Each wheel module of a field carrier hangs under a corner of the welded frame by this piece. Left and right corners are mirror images; 240 pieces a year in all.

Datum: the module's swing axis; x along the frame, y outboard.
- Frame tubes above, 40 mm wide: one along x at y −155 to −115, two crosswise at x −145 to −105 and 100 to 140.
- Module below: six M12 screws at x −65, 0, 65 and y −235, −180; two 10 mm dowels at x ±32, y −207.
- A tray post, M6, at (80, −207).
- The arm swings level with this piece, from 5° to 115° off x. A stop block with rubber buffers stands on top. After 2 mm of give, this piece must stop the arm itself: on its flank 70 mm beside its centre line, 72 to 114 mm out, and on its tail's flank 12 mm beside the line, 99 to 108 mm behind the axis.
- Load: 4.8 kN up at 395 mm outboard, with 2.1 kN sideways 1.08 m below.

The loads tip the module about the pad's outer edge, at y −125: 4.8 × 0.52 + 2.1 × 1.08 = 4.8 kN m. The screw rows lie 55 and 110 mm behind that edge, so the inner row, farthest from the edge, pulls about 12 kN a screw. A 12 mm S355 plate gives M12 a full diameter of thread and welds well to the tubes.

The plate's edges stop short of the tubes' far faces, which leaves ledges for the weld beads. Outboard it runs out into a horn. Two of the horn's edges lie where the arm's flanks stand with the buffers pressed 2 mm: at 3.9° and 116.1°, and 70 and 12 mm from the swing axis. Edges parallel to the flanks at 5° and 115°, only set back by the 2 mm, would catch the arm on a corner and not on a face: it turns about 1.1° further as a buffer gives, so its neck would meet only the horn's outer corner, and its tail would strike with its own end corner.

All holes go straight through, so the same laser-cut plate, turned over, serves both hands. Welding pulls the frame, so threads and dowel holes are made afterwards in a jig that spans it.

CAD program (build123d, mm):

```python
"""Corner pad. Welded under the frame's corner; the swing axis is its origin, and z = 0 its middle. Its horn carries the swing stop, and meets the arm when a buffer has given."""

import math
from build123d import *

FRAME_Y = 255
PAD_T, PAD_X, PAD_Y = 12, (555, 820), 110  # corner pads
PAD_SCREWS = [(x, y) for x in (-65, 0, 65) for y in (-235, -180)]  # from the swing axis
PAD_DOWELS = [(s * 32, -207) for s in (1, -1)]
TRAY_POST = (780, 163)
PIVOT = (700, 370)
SWING_RANGE = (5, 115)
NECK_Y = 70
TAIL_Y = 12
BUFFER_X = (99, 108)
BUFFER_GIVE = 2
BUFFER_TURN = math.degrees(math.atan(BUFFER_GIVE / (sum(BUFFER_X) / 2)))  # the arm turns this much further as a buffer gives
PAD_DOWEL = 10
DOWEL_PLAY = 0.05
UP = (0, 0, 1)
FOOT = (Align.CENTER, Align.CENTER, Align.MIN)


def turned_by(degrees, x, y):
    t = math.radians(degrees)
    return x * math.cos(t) - y * math.sin(t), x * math.sin(t) + y * math.cos(t)


def outline(plane, points, radius=0.0):
    """A sketch of straight sides with round corners; it faces as the plane does."""
    area = sum(a[0] * b[1] - a[1] * b[0] for a, b in zip(points, [*points[1:], points[0]]))
    with BuildSketch(plane) as drawn:
        Polygon(*(points if area > 0 else points[::-1]), align=None)
        if radius:
            fillet(drawn.vertices(), radius)
    return drawn.sketch


def holes(mouths, way, d, depth):
    """Plain holes that go from their mouths along way."""
    with Locations(*[Plane(m, z_dir=way).location for m in mouths]):
        Cylinder(d / 2, depth, align=FOOT, mode=Mode.SUBTRACT)


def at_z(points, z, shift=(0, 0)):
    return [(x + shift[0], y + shift[1], z) for x, y in points]


def at_neck(x):
    """A place on the flank of the arm's neck, with the arm swung in and the buffer pressed."""
    return turned_by(SWING_RANGE[0] - BUFFER_TURN, x, -NECK_Y)


def at_tail(x):
    """A place on the flank of the arm's tail, with the arm swung out and the buffer pressed."""
    return turned_by(SWING_RANGE[1] + BUFFER_TURN, -x, -TAIL_Y)


PAD_EDGE = PAD_X[0] + 8

low, x0, x1, y0, y1, (near, far) = -PAD_T / 2, PAD_EDGE - PIVOT[0], PAD_X[1] - PIVOT[0], PAD_Y - PIVOT[1], FRAME_Y - PIVOT[1] - 10, BUFFER_X
horn = [at_neck(far + 6), at_neck(NECK_Y + 2), at_tail(near - 2), at_tail(far + 8), (40, y1)]
with BuildPart() as pad:
    extrude(outline(Plane.XY.offset(low), [(x0, y0), (x1, y0), *horn, (x0, y1)], 3), amount=PAD_T)
    holes(at_z(PAD_SCREWS, low), UP, 12, PAD_T)
    holes(at_z(PAD_DOWELS, low), UP, PAD_DOWEL + DOWEL_PLAY, PAD_T)
    holes([(TRAY_POST[0] - PIVOT[0], TRAY_POST[1] - PIVOT[1], low)], UP, 6, PAD_T)

result = pad.part
```
